A flat plastic case behind the cuff of a pneumatic glove houses an air distributor. Its front is open, and this part closes it.

From the middle of the case's mouth, measured inward:
- The mouth is 57.8 by 12.8 mm with 3.9 mm corners.
- Five 5 mm tubes pass out in a row at 11 mm pitch, the middle one on centre.
- The distributor's front face lies 13.5 mm in. It must be held back against its rests without rattling. Its tubes swell to 5.8 mm over their barbs.
- The case's lower wall has two windows, 10.6 mm wide, centred 10 mm either side of the middle. They run from 9.9 to 12.8 mm in. The wall's inner face is there 6.3 mm below centre.

The part carries only handling loads, since the air lines pull on the distributor directly. It must go on after the tubes are fitted, without tools, and come off again for repair. It should sit flush with the mouth. Quantity is 20,000 a year.

This is a cover, a spacer and a latch, and one ABS moulding can be all three.

The plate is 57.4 by 12.4 mm and 1.6 mm thick, which leaves 0.2 mm all round in the mouth. Its five 5.6 mm holes let it slide along the tubes into place.

Two upright posts, 16.5 mm either side of the middle, run between the tubes to the distributor's face. They are 11.9 mm long, 1 mm thick at the end and 1.25 mm at the plate, for draft.

Two hooks along the lower edge snap into the windows. Each is 10 mm wide and 1.2 mm thick, with an 8.5 mm arm and a 0.8 mm barb. Bending in by 0.8 mm strains the arm by 1.5 × 1.2 × 0.8 / 8.5² = 2 %, acceptable in ABS for a latch that is seldom opened. For repair, the hooks are pushed back through the windows.

With square barbs the distributor could rattle by 0.2 mm: with the posts touching it, they would catch at 1.6 + 8.5 = 10.1 mm in, and the windows start at 9.9 mm. So the barbs' catching faces slope, from 9.7 mm in at the arm to 10.1 mm at the barb's edge. The window's edge meets them halfway, and the hooks' own spring draws the plate in and takes up the play. For this the arms stay bent by up to 0.4 mm, at 1 % strain. The ABS slackens under it in time, but the slopes still lie against the windows' edges.

The tool's parting steps up to the barbs, so the hooks need no slide.

CAD program (CadQuery, mm):

```python
"""Manifold face. Snaps into the case's mouth with two hooks; its two posts hold the distributor (here the gallery) on its rests.
x runs inward and z up; the middle of the mouth is at x = -20.5, y = z = 0."""

from math import radians, tan
import cadquery as cq

DIGITS = ("Thumb", "Index", "Middle", "Ring", "Little")
DRAFT = 0.6
LEAN = tan(radians(DRAFT))
TUBE_D = 5
MANIFOLD_L = 41
MANIFOLD_W = 61
MANIFOLD_H = 16
MANIFOLD_R = 5.5
MANIFOLD_WALL, PORT_PITCH = 1.6, 11
GALLERY_X = -7
RIB_T = 1
RIB_Y = 1.5 * PORT_PITCH
FIT_GAP = 0.2
HOOK_Y, HOOK_W, HOOK_T, HOOK_ARM, HOOK_NOSE, HOOK_BARB = 10, 10, 1.2, 8.5, 2.5, 0.8
HOOK_SLOPE = 2 * FIT_GAP  # of the catching faces, which take up the play; the hooks are drawn free, and stay bent in when fitted
PORTS_Y = {digit: (k - 2) * PORT_PITCH for k, digit in enumerate(DIGITS)}
MOUTH_X = -MANIFOLD_L / 2
HOOK_X, HOOKS_Y = MOUTH_X + MANIFOLD_WALL + HOOK_ARM, (-HOOK_Y, HOOK_Y)

inset = MANIFOLD_WALL + FIT_GAP
rim, back = MANIFOLD_H / 2 - inset, MOUTH_X + MANIFOLD_WALL
heel = -rim - HOOK_ARM * LEAN

face = (
    cq.Workplane("YZ", origin=(MOUTH_X, 0, 0))
    .rect(MANIFOLD_W - 2 * inset, 2 * rim)
    .extrude(MANIFOLD_WALL)
    .edges("|X")
    .fillet(MANIFOLD_R - inset)
    .faces("<X")
    .workplane(origin=(MOUTH_X, 0, 0))
    .pushPoints([(y, 0) for y in PORTS_Y.values()])
    .hole(TUBE_D + 2 * 0.3)
)

# the posts thicken from the gallery to the plate
rib_l = GALLERY_X - back
spread = 2 * rib_l * LEAN
for y in (-RIB_Y, RIB_Y):
    rib = (
        cq.Workplane("YZ", origin=(back, y, 0))
        .rect(RIB_T + spread, 2 * rim - 0.3 + spread)
        .extrude(rib_l, taper=DRAFT)
    )
    face = face.union(rib)

for y in HOOKS_Y:
    hook = (
        cq.Workplane("XZ", origin=(0, y, 0))
        .polyline([
            (back, -rim),
            (HOOK_X - HOOK_SLOPE, heel),
            (HOOK_X, heel - HOOK_BARB),
            (HOOK_X + 0.5, heel - HOOK_BARB + 0.02),
            (HOOK_X + HOOK_NOSE, heel + 0.2),
            (HOOK_X + HOOK_NOSE, heel + HOOK_T - 0.03),
            (back, HOOK_T - rim),
        ])
        .close()
        .extrude(HOOK_W / 2, both=True)
    )
    face = face.union(hook)

result = face
```
